A gearmotor lies across the base of a robot's telescoping slide, held by a block at its front. We need a cover over the block and gearbox that also lets teams bolt on brackets.

- Datums: the shaft's axis and the block's outer face. The base's deck lies 24 mm below the axis.
- Block: 42.5 mm wide, its top 21.5 mm above the axis. Two tapped M4 holes open upward, 16 mm to each side of the axis and 8 mm behind the outer face.
- Gearmotor: up to 39 mm across, where the leads leave its rear cap; it runs back along the axis and out behind.
- Room: the pulley turns 1.8 mm in front of the block's face. Toward the slide, the nearest moving part comes within 27 mm of the axis.
- Brackets: M4 on an 8 mm grid, with 14 mm bores.
- Load: knocks and light brackets; the belt's pull goes through the block.
- Indoors; 200 a year.

A channel with its open side down drops over the block and stands on the deck. I take an extruded 6063-T6 section, 48 × 48 mm with 2.5 mm walls, and saw it 48 mm long.

The inside is 43 mm wide, which leaves 0.25 mm on each side of the 42.5 mm block. The web's underside lies 45.5 mm above the deck, level with the block's top, so two M4 screws pull it straight down without bending it. Both ends are open, and the motor passes out behind.

The web and both legs carry the same pattern: one 14 mm bore in the middle, sixteen 4.1 mm holes on the 8 mm grid, and four slots. Two of the web's holes fall over the block's threads. Brackets fit on the web and on the leg away from the slide; the other leg is only 3 mm from the moving parts. After drilling and milling, the piece is tumbled to take off the burrs and then anodised.

CAD program (CadQuery, mm):

```python
"""Motor channel. The deck is z = 0; the shaft's axis runs along x at y = 0, z = 24, and the block's outer face is x = -48."""

import math
import cadquery as cq

GRID = 8
GRID_HOLE = 4.1
BORE = 14
BORE_PITCH = 24
HUB_CIRCLE = GRID * math.sqrt(2)  # radius through the four holes of the 16 mm square
CHANNEL_W = 48
CHANNEL_WALL = 2.5
CHANNEL_R = 0.4
TOWER = 48  # the motor channel is as long and high as it is wide


def channel_blank(length, height):
    """A channel that stands on its legs and runs from x = 0 to -length."""
    base = cq.Workplane("XY", origin=(-length, 0, 0))
    inside = base.box(length, CHANNEL_W - 2 * CHANNEL_WALL, height - CHANNEL_WALL, centered=(False, True, False))
    return (
        base.box(length, CHANNEL_W, height, centered=(False, True, False))
        .cut(inside)
        .edges("|X")
        .fillet(CHANNEL_R)
    )


def grid_pattern(length):
    """Bores, holes and slots (each from one centre to the other) of a face that runs from x = 0 to -length."""
    bores = [(-x, 0) for x in range(BORE_PITCH, length, BORE_PITCH)]
    holes = [(-x, row * GRID) for x in range(GRID, length, GRID) if x % BORE_PITCH for row in (-2, -1, 1, 2)]
    slots = [((x, side * HUB_CIRCLE), (x, side * 2 * GRID)) for x, _ in bores for side in (-1, 1)]
    slots += [((x - HUB_CIRCLE, 0), (x - BORE_PITCH + HUB_CIRCLE, 0)) for x, _ in bores[:-1]]
    slots += [((bores[0][0] + HUB_CIRCLE, 0), (-GRID, 0)), ((bores[-1][0] - HUB_CIRCLE, 0), (GRID - length, 0))]
    return bores, holes, slots


def grid_sketch(workplane, length):
    bores, holes, slots = grid_pattern(length)
    pattern = workplane.pushPoints(bores).circle(BORE / 2).pushPoints(holes).circle(GRID_HOLE / 2)
    for a, b in slots:
        middle = ((a[0] + b[0]) / 2, (a[1] + b[1]) / 2)
        angle = 0 if a[1] == b[1] else 90
        pattern = pattern.pushPoints([middle]).slot2D(math.dist(a, b) + GRID_HOLE, GRID_HOLE, angle)
    return pattern


top_holes = grid_sketch(cq.Workplane("XY", origin=(0, 0, TOWER)), TOWER).extrude(-CHANNEL_WALL)
side_holes = grid_sketch(cq.Workplane("XZ", origin=(0, 0, TOWER / 2)), TOWER).extrude(CHANNEL_W / 2, both=True)

result = channel_blank(TOWER, TOWER).cut(top_holes).cut(side_holes)
```
